The cart's computer lives in a box on the left footwell floor. Design its floor with the front and rear walls. Two 2 mm end plates and a lid are separate; a rider may put 900 N on the lid.

Datum: middle of the box floor, x rearward, y right. Overall width with end plates is 530, lid height 135. The firewall allows x −167, the riders' feet x +175.

Floor screws (4.8 mm):
- computer: x −92.5 and 107.5, y −227 and −13
- network switch: (−97.5, 23), (−27.5, 137)
- receiver: (−92.5, 160), (−32.5, 224)

The circuit board's nine press-in standoffs need 4.2 mm holes, centred on (77.5, 90) at 60 × 70 pitch. Cable grommets with 62 mm flanges lie beneath at (17.5, 225) and (92.5, 225).

The units give off 100 W, in air up to 50 °C. 50 a year.

One sheet folded into a U makes floor and both walls, so every hole is laser-cut in the flat blank and only two bends follow. I use 2 mm 5052-H32, which folds well and resists damp. It is then welded to the end plates and powder-coated.

The U is 325 mm long, outside to outside, which keeps it clear of the firewall and out of the riders' foot room. It is 526 mm wide, so that the two end plates bring it to 530. The walls rise to 135 mm and carry the lid's edge; welded at both ends, they can't fold under a foot.

Screw holes are 5.5 mm. The two cable openings are 64 mm, to drop over the grommets' flanges, and leave an 11 mm web between them.

For the heat, eleven slots of 6 × 60 mm pierce the front wall, where feet don't reach. They give about 39 cm². Whether that is enough at 50 °C has to be tested.

The part in CadQuery (millimetres):

```python
"""Computer box."""

import cadquery as cq

BOX_X = (425, 750)
BOX_Y = (-660, -130)
BOX_H = 135
BOX_T = 2
BOX_UNITS = {"Computer": (595, -515, 220, 230, 75), "Ethernet switch": (525, -315, 90, 130, 30), "Satellite receiver": (525, -203, 80, 80, 30)}
BOARD_AT = (665, -305)
BOARD_HOLES = [(x, y) for x in (-60, 0, 60) for y in (-70, 0, 70)]
GROMMETS, GROMMET_D = [(1535, 0), (2290, 20), (2400, 20), (680, -170), (605, -170)], 56  # battery, power, signal, box rear, box front
SIDES = (-1, 1)


def unit_screws(unit):
    x, y, long, wide, _ = unit
    return [(x + i * (long / 2 - 10), y + j * (wide / 2 - 8)) for i in SIDES for j in SIDES if long > 100 or i == j]


BOX_SCREWS = [spot for unit in BOX_UNITS.values() for spot in unit_screws(unit)]
BOX_MID = (sum(BOX_X) / 2, sum(BOX_Y) / 2)
BOX_HALF = ((BOX_X[1] - BOX_X[0]) / 2, (BOX_Y[1] - BOX_Y[0]) / 2)


def in_box(spots):
    return [(x - BOX_MID[0], y - BOX_MID[1]) for x, y in spots]


t, x, y = BOX_T, BOX_HALF[0], BOX_HALF[1] - BOX_T

inside = (
    cq.Workplane("XY", origin=(0, 0, t))
    .box(2 * (x - t), 2 * y, BOX_H - t, centered=(True, True, False))
    .edges("|Y and <Z")
    .fillet(t)
)
part = (
    cq.Workplane("XY")
    .box(2 * x, 2 * y, BOX_H, centered=(True, True, False))
    .edges("|Y and <Z")
    .fillet(2 * t)
    .cut(inside)
)

floor_holes = [
    (5.5, in_box(BOX_SCREWS)),
    (4.2, in_box((BOARD_AT[0] + u, BOARD_AT[1] + v) for u, v in BOARD_HOLES)),
    (GROMMET_D + 8, in_box(GROMMETS[3:])),
]
for d, spots in floor_holes:
    part = part.cut(cq.Workplane("XY").pushPoints(spots).circle(d / 2).extrude(t))

# vents in the wall that faces the firewall
vents = (
    cq.Workplane("YZ", origin=(-x - t / 2, 0, 75))
    .rarray(40, 1, 11, 1)
    .slot2D(60, 6, 90)
    .extrude(2 * t)
)

result = part.cut(vents)
```
